- Foot of a mast column on a robot's chassis; one under each of two columns, mirror-placed, 20 a year.
- Datum: the middle of the 120 mm square column; u outward from the machine, v forward.
- Below: a thick steel sole with M16 threads at (-50, -88), (-5, -88), (40, -88), (-90, -30), (-90, 30) and (30, 90), and 12 mm locating pins at (-95, -85) and (-95, 90).
- Load: 2.9 kN m at the column's foot, tipping it sideways either way.
- Room: outward only to the column's own face, as a load wheel turns 2.75 mm beyond it; 127 mm inward, 113 mm rearward and 130 mm forward.
- The column must come off for transport and return to the same place.
- Wet, salty surroundings.

With no room outward, the bolts can only stand behind, inside and in front of the column. That makes a lopsided plate of 175 x 227 mm, flush with the column's outer face.

Tipped outward, the column turns about the plate's edge, and 2.9 kN m pulls the hardest-loaded M16 with about 7 kN, or 45 MPa. The two inner bolts pull 30 mm from the column's face: 14,000 x 30 = 420 N m on a strip 120 mm wide. In 19.05 mm plate that is 58 MPa.

Tipped inward, the column turns about its own inner face, as the plate beyond it gives. The squared distances of the four bolts that then pull add up to 21,225 mm2, and the one at (40, -88) pulls hardest: 2,900,000 x 100 / 21,225 = 13.7 kN, or 87 MPa. It stands 28 mm behind the column: 13,700 x 28 = 384 N m on a strip 48 mm wide, or 132 MPa. Stainless 304 yields at about 210 MPa, so the foot stays flat and adds hardly any sway at the mast's top.

It is laser-cut from stainless 304 and welded under the column. On the outer face the weld lies in a bevel and is ground flush, clear of the load wheel. The bolt holes are 17.5 mm and leave the locating to two 12.03 mm holes, reamed together with the sole so that the column returns to its place. The plate is flat, so the other column takes the same piece turned over.

CAD program (CadQuery, mm):

```python
"""Mast foot."""

import cadquery as cq

T19 = 19.05
CLEAR = {3: 3.4, 4: 4.5, 5: 5.5, 6: 6.6, 8: 9, 10: 11, 12: 13.5, 16: 17.5}
COLUMN = 120
FOOT_BOLTS = [(-50, -88), (-5, -88), (40, -88), (-90, -30), (-90, 30), (30, 90)]  # from the column's middle, outward and forward
FOOT_DOWELS = [(-95, -85), (-95, 90)]


result = (
    cq.Workplane("XY")
    .box(COLUMN / 2 + 115, 115 + 112, T19)
    .translate(((COLUMN / 2 - 115) / 2, (115 - 112) / 2, 0))
    .edges("|Z")
    .fillet(8)
    .faces(">Z")
    .workplane(origin=(0, 0, 0))
    .pushPoints(FOOT_BOLTS)
    .hole(CLEAR[16])
    .faces(">Z")
    .workplane(origin=(0, 0, 0))
    .pushPoints(FOOT_DOWELS)
    .hole(12.03)
)
```
